Grip on carpet, smooth floors and dry grit is the job of this part, which runs on each wheel of a small robot that turns by scrubbing its wheels sideways. The axle stands 21 mm above the floor; the wheel offers a rim 35 mm in diameter and 8.2 mm wide, bevelled on both sides from 30 mm in diameter outward to 6 mm wide at its edge, centred on the wheel's middle plane, with a 26.4 mm drum, cut into twelve teeth on its inboard side, reaching 7.4 mm inboard and 6 mm outboard of that plane, and the edge of a fixed board stands 11.5 mm inboard of it. Each wheel carries up to 26 N and 28 mN m, worn pieces must be changed by hand without glue, and the yearly need is 20,000.

An axle at 21 mm fixes the outside at 42 mm. A width of 19 mm leaves 2 mm to the board. Natural rubber grips well and stretches far enough to pass the rim, which opens the 26.4 mm beads by a third.

The section is a shell. A groove of 34.4 mm sits 0.6 mm tight on the rim, and a 1.9 mm bead on each side closes down to the drum and keeps the tyre from walking off in a sideways scrub. Outside the beads, separate 2.2 mm sidewalls support the tread's edges with little rubber.

Twenty cross grooves, about 1.4 mm deep at the crown, give edges for grit and carpet, with at least 1.7 mm of rubber left beneath them. They wave by only 0.7 mm, so the rubber yields as the mould draws off.

It is compression moulded on a mandrel between two plates that part at the crown. With both plates away, its outside is free and it can be peeled off.

The model, in build123d:

```python
"""Tyre."""

from build123d import *

TYRE_D, TYRE_W = 42, 19
HUB_D = 26.4
RIM_D = 35
RIM_W = 8.2
GROOVES, GROOVE_W, GROOVE_FLARE, GROOVE_DEPTH, GROOVE_WAVE, GROOVE_TURN = 20, 1, 10, 1.5, 0.7, 16
SIDEWALL_D, MOUTH_D, SHOULDER, STRETCH = 36, 28.2, (20.3, 7.4), 0.3
SEAM_W, SEAM_H = 0.4, 0.1
SIDEWALL_T, BEAD_T = 2.2, 1.9  # the tyre is a shell with two inner beads


def tyre_room():
    """The half section of the tyre's inside: its beads close on the drum, and its groove is stretched over the rim."""
    wall, bead = TYRE_W / 2 - SIDEWALL_T, RIM_W / 2 + BEAD_T
    half = [(0, TYRE_W / 2), (MOUTH_D / 2, TYRE_W / 2), (MOUTH_D / 2 - 0.3, wall), (RIM_D / 2 - 0.6, wall), (RIM_D / 2 - 0.6, bead),
            (HUB_D / 2 + 0.1, bead), (HUB_D / 2, RIM_W / 2), (RIM_D / 2 - 2.5, RIM_W / 2), (RIM_D / 2 - STRETCH, RIM_W / 2 - 1)]
    with BuildSketch(Plane.XZ) as room:
        Polygon(*[(r, -z) for r, z in half], *half[::-1], align=None)
    return room.sketch


def tread():
    """The band of twenty lugs, with a wavy groove between each two and the mould's seam round the crown."""
    side, crown, (shoulder_r, shoulder_z) = TYRE_W / 2, TYRE_D / 2 - SEAM_H, SHOULDER
    with BuildPart() as band:
        with BuildSketch(Plane.XZ):
            with BuildLine():
                ThreePointArc((shoulder_r, -shoulder_z), (crown, 0), (shoulder_r, shoulder_z))
                for way in (-1, 1):
                    RadiusArc((shoulder_r, way * shoulder_z), (SIDEWALL_D / 2, way * side), -way * 2.6)
                    Line((SIDEWALL_D / 2, way * side), (RIM_D / 2, way * shoulder_z))
                Line((RIM_D / 2, -shoulder_z), (RIM_D / 2, shoulder_z))
            make_face()
            with Locations((TYRE_D / 2, 0)):
                Rectangle(1, SEAM_W, align=(Align.MAX, Align.CENTER))
        revolve(axis=Axis.Z)
        with BuildSketch(Plane.YZ.offset(RIM_D / 2 - 0.5)) as wave:
            reach = side + 0.5
            with BuildLine():
                for edge in (-GROOVE_W / 2, GROOVE_W / 2):
                    for way in (-1, 1):
                        ThreePointArc((edge, 0), (edge + way * GROOVE_WAVE, way * reach / 2), (edge, way * reach))
                for way in (-1, 1):
                    Line((-GROOVE_W / 2, way * reach), (GROOVE_W / 2, way * reach))
            make_face()
        groove = extrude(wave.sketch, amount=5, dir=(1, 0, 0), taper=-GROOVE_FLARE, mode=Mode.PRIVATE)
        with PolarLocations(0, GROOVES, start_angle=GROOVE_TURN):
            add(groove, mode=Mode.SUBTRACT)
    return band.part


side = TYRE_W / 2
with BuildPart() as tyre:
    with BuildSketch(Plane.XZ):
        with BuildLine():
            ThreePointArc((SIDEWALL_D / 2, -side), (TYRE_D / 2 - GROOVE_DEPTH, 0), (SIDEWALL_D / 2, side))
            Polyline((SIDEWALL_D / 2, side), (0, side), (0, -side), (SIDEWALL_D / 2, -side))
        make_face()
    revolve(axis=Axis.Z)
    add(tread())
    revolve(tyre_room(), axis=Axis.Z, mode=Mode.SUBTRACT)

result = tyre.part
```
